Two of these close the front and rear of the robot's camera head, and each carries a circuit board. Datum: the middle of the housing's open end, seen from outside, x to the right and y up.

The end is 172 × 178 with 12 mm corners. It has M4 threads at x ±79, y ±82, and M3 threads at x ±80.5, y −45. The side walls' inner faces are at x ±80. A 2 mm foam gasket must be squeezed to 1.4, however hard the screws are tightened.

The board is 68 × 52, centred at x −34, y −40, with M3 holes at 60 × 44. At the front it drives a motor and sheds its heat through a soft pad, 8 mm thick before squeezing, into the cover. IP55, −20 to +50 °C. 200 a year.

The cover has to seal, hold a board and draw heat from it, so I mill it from 15 mm plate of 6061-T6. It is 11 mm thick, and 12.4 mm over its lands, with a 10 mm radius round the outside.

A pocket 7 mm deep leaves room behind the board. The board stands on four bosses level with the cover's inner face, which squeezes the 8 mm pad to 7. Metal behind the pad carries the heat outside.

Four lands, 1.4 mm high, overlap the housing's side walls by 2 mm. They meet metal when the gasket is at 1.4, so more torque can't crush it. The six screws sit in open scallops on seats 4 mm thick.

The outer face has shallow recesses and six grooves, 2.3 mm deep. Over the pocket the grooves leave 1.7 mm, the thinnest place. The outside is milled first, then the pocket side.

The part in CadQuery (millimetres):

```python
"""Head cover. x and y are the brief's; z points outwards from the cover's inner face, which lies 1.4 mm outside the housing's end."""

import math
import cadquery as cq

PITCH = {3: 0.5, 4: 0.7, 5: 0.8, 6: 1, 8: 1.25}
CLEARANCE = {3: 3.4, 4: 4.5, 5: 5.5, 6: 6.6, 8: 9}  # ISO 273 medium
FOAM_GAP = 1.4
AXIS_BOARD_HOLES = [(x, y) for x in (-30, 30) for y in (-22, 22)]
TILT_BOARD_AT = (-34, -40)
HEAD_BOTTOM = 860
HEAD_TOP = 1038
HEAD_HALF = 86
HEAD_R = 12
HEAD_WALL = 6
HEAD_COVER_T = 11
HEAD_COVER_R = 10
HEAD_COVER_POCKET = 7
HEAD_H = HEAD_TOP - HEAD_BOTTOM
HEAD_SCREWS = [(a * (HEAD_HALF - 7), b * (HEAD_H / 2 - 7)) for a in (-1, 1) for b in (-1, 1)]
SIDE_SCREW_X = 80.5
SIDE_SCREW_Z = -45
HEAD_IN = HEAD_HALF - HEAD_WALL
SIDE_SCREWS = [(SIDE_SCREW_X, SIDE_SCREW_Z), (-SIDE_SCREW_X, SIDE_SCREW_Z)]
HEAD_COVER_SEAT, LAND_X, LAND_HALF = 4, HEAD_IN + 2, 72
BOARD_BOSSES = [(x + TILT_BOARD_AT[0], y + TILT_BOARD_AT[1]) for x, y in AXIS_BOARD_HOLES]


def make_head_cover():
    cover = (
        cq.Workplane("XY")
        .rect(2 * HEAD_HALF, HEAD_H)
        .extrude(HEAD_COVER_T)
        .edges("|Z")
        .fillet(HEAD_R)
        .faces(">Z")
        .edges()
        .fillet(HEAD_COVER_R)
    )

    top_recess = (
        cq.Workplane("XY", origin=(0, 0, HEAD_COVER_T - 0.8))
        .polyline([(33, -62), (56, HEAD_H / 2 + 5), (-56, HEAD_H / 2 + 5), (-33, -62)])
        .close()
        .extrude(0.8)
        .edges("|Z")
        .edges("<Y")
        .fillet(5)
    )
    side_recess = (
        cq.Workplane("XY", origin=(0, 0, HEAD_COVER_T - 1.5))
        .polyline([(94, -150), (64, -10), (94, 130)])
        .close()
        .extrude(1.5)
        .edges("|Z")
        .edges("<X")
        .fillet(300)
    )
    grooves = (
        cq.Workplane("XY", origin=(0, HEAD_H / 2, HEAD_COVER_T))
        .rarray(11.5, 1, 6, 1)
        .slot2D(108, 3.2, 90)
        .extrude(-2.3)
    )
    cover = cover.cut(top_recess).cut(side_recess).cut(side_recess.mirror("YZ")).cut(grooves)

    # screw seats, open to the outside
    for x, y in HEAD_SCREWS:
        out = 8 / math.sqrt(2)
        seat = (
            cq.Workplane("XY", origin=(0, 0, HEAD_COVER_SEAT))
            .center(x + math.copysign(out, x), y + math.copysign(out, y))
            .slot2D(25, 9, math.copysign(45, x * y))
            .extrude(HEAD_COVER_T)
        )
        cover = cover.cut(seat)
    side_seats = (
        cq.Workplane("XY", origin=(0, 0, HEAD_COVER_SEAT))
        .pushPoints([(x + math.copysign(8, x), y) for x, y in SIDE_SCREWS])
        .slot2D(25, 9)
        .extrude(HEAD_COVER_T)
    )
    cover = cover.cut(side_seats)
    cover = cover.pushPoints(HEAD_SCREWS).circle(CLEARANCE[4] / 2).cutBlind(HEAD_COVER_SEAT)
    cover = cover.pushPoints(SIDE_SCREWS).circle(CLEARANCE[3] / 2).cutBlind(HEAD_COVER_SEAT)

    # lands that set the gasket's squeeze, and a pocket with bosses for the circuit board
    for start, end in ((-LAND_HALF, SIDE_SCREW_Z - 8), (SIDE_SCREW_Z + 8, LAND_HALF)):
        land = (
            cq.Workplane("XY", origin=(LAND_X - 4, (start + end) / 2, -FOAM_GAP))
            .rect(8, end - start)
            .extrude(FOAM_GAP)
            .edges("|Z")
            .fillet(2)
        )
        cover = cover.union(land).union(land.mirror("YZ"))
    pocket = (
        cq.Workplane("XY")
        .rect(2 * HEAD_HALF - 24, HEAD_H - 24)
        .extrude(HEAD_COVER_POCKET)
        .edges("|Z")
        .fillet(10)
    )
    bosses = cq.Workplane("XY").pushPoints(BOARD_BOSSES).circle(7 / 2).extrude(HEAD_COVER_POCKET)
    cover = cover.cut(pocket).union(bosses)

    # blind threads; the core runs three pitches deeper
    cover = cover.pushPoints(BOARD_BOSSES).circle(3 / 2).cutBlind(6)
    cover = cover.pushPoints(BOARD_BOSSES).circle((3 - PITCH[3]) / 2).cutBlind(6 + 3 * PITCH[3])
    return cover


result = make_head_cover()
```
